The stator core of a servo motor is a 50 mm high pack of identical sheets, 300,000 of them a year, around an eight-pole magnet rotor 48.2 mm across that turns at 3,000 rpm with a 0.4 mm air gap. Outside, an aluminium frame bored 79.97 to 80.00 mm is shrunk on and must still grip at 120 °C; a 3 mm radial pin in it, at 75°, ends 38.05 mm from the axis and keys the pack. Twelve coils of 38 turns of 0.71 mm wire are wound on by needle with at least 1.8 mm between them, and the end insulators locate by three 2 mm pegs on a 72 mm circle at 15°, 135° and 255°.

At 3,000 rpm and four pole pairs the iron sees 200 Hz, so the sheet is thin: 0.5 mm M400-50A, a hundred to a pack. Such numbers justify a progressive die.

The bore is 49 mm. Each tooth is 7 mm wide, and a 2.5 mm slot mouth lets the needle in. Behind the slots, once the pack is ground, 4.85 mm of iron remains at the middle and 4.5 mm at the corners; a tooth's flux splits two ways there, so 3.5 mm would match it.

The welded pack is ground outside to at least 80.10 mm. The die punches the sheet 80.3 mm across, which leaves 0.1 mm a side to grind. Aluminium outgrows steel by about 0.0009 mm per degree on this diameter, so 0.10 mm of interference lasts to about 130 °C. A sheet punched at 80.10 mm would leave nothing to grind: with only 0.02 mm cleaned off the diameter, the frame would let go at about 110 °C.

Peg holes, pin notch and three weld grooves all sit behind teeth, away from the slot bottoms. The notch is 3.2 mm wide, so it also guides the hot frame on.

The part in FreeCAD (millimetres):

```python
"""Lamination."""

import FreeCAD as App
import Part
from FreeCAD import Vector
from math import cos, radians, sin, tan

DOWEL_PLAY = 0.2
DOWEL_D = 3
STATOR_D = 80
SHEET_T = 0.5
SLOTS, STATOR_BORE = 12, 49
STATOR_SHRINK = 0.1
GRINDING_STOCK = 0.2  # on the diameter; the welded pack is ground to STATOR_D + STATOR_SHRINK at least
WELD_ANGLES, WELD_GROOVE_D, WELD_GROOVE_PCD = range(105, 360, 120), 3, 81.4
STATOR_PIN_ANGLE = 75
KEY_NOTCH_R = 38
KEY_NOTCH_W = DOWEL_D + DOWEL_PLAY
TOOTH_W, SLOT_MOUTH, SLOT_LIP, SLOT_START, SLOT_BOTTOM, SLOT_FILLET = 7, 2.5, 25.4, 26.3, 35.2, 0.8
PEG_D = 2
PEG_PCD = 72
ORIGIN, Z = Vector(0, 0, 0), Vector(0, 0, 1)


def polar(r, degrees):
    return r * cos(radians(degrees)), r * sin(radians(degrees))


def circle_of(pcd, angles):
    return [polar(pcd / 2, a) for a in angles]


HALF_SLOT = 180 / SLOTS
PEG_ANGLES = range(15, 360, 120)


def flank(r):
    """Half the width of a slot at a distance along its middle."""
    return r * tan(radians(HALF_SLOT)) - TOOTH_W / 2 / cos(radians(HALF_SLOT))


SLOT_SIDE = [(STATOR_BORE / 2 - 1, SLOT_MOUTH / 2), (SLOT_LIP, SLOT_MOUTH / 2), (SLOT_START, flank(SLOT_START)), (SLOT_BOTTOM, flank(SLOT_BOTTOM))]


def slotted_disc(bore, outside):
    points = [Vector(r, -w, -SHEET_T) for r, w in SLOT_SIDE] + [Vector(r, w, -SHEET_T) for r, w in SLOT_SIDE[::-1]]
    slot = Part.Face(Part.makePolygon(points + points[:1])).extrude(Vector(0, 0, 3 * SHEET_T))
    corners = [e for e in slot.Edges if e.BoundBox.ZLength > SHEET_T and e.CenterOfMass.x > SLOT_BOTTOM - 0.01]
    slot = slot.makeFillet(SLOT_FILLET, corners)
    # the seam of the rim lies in the key notch
    disc = Part.makeCylinder(outside / 2, SHEET_T).rotated(ORIGIN, Z, STATOR_PIN_ANGLE)
    disc = disc.cut(Part.makeCylinder(bore / 2, 3 * SHEET_T, Vector(0, 0, -SHEET_T)))
    return disc.cut([slot.rotated(ORIGIN, Z, i * 360 / SLOTS) for i in range(SLOTS)])


sheet = slotted_disc(STATOR_BORE, STATOR_D + STATOR_SHRINK + GRINDING_STOCK)
for holes, d in ((circle_of(PEG_PCD, PEG_ANGLES), PEG_D), (circle_of(WELD_GROOVE_PCD, WELD_ANGLES), WELD_GROOVE_D)):
    sheet = sheet.cut([Part.makeCylinder(d / 2, 3 * SHEET_T, Vector(x, y, -SHEET_T)) for x, y in holes])
notch = Part.makeBox(DOWEL_D, KEY_NOTCH_W, 4 * SHEET_T, Vector(KEY_NOTCH_R, -KEY_NOTCH_W / 2, -2 * SHEET_T))
sheet = sheet.cut(notch.rotated(ORIGIN, Z, STATOR_PIN_ANGLE))

result = sheet.removeSplitter()
Part.show(result)
```
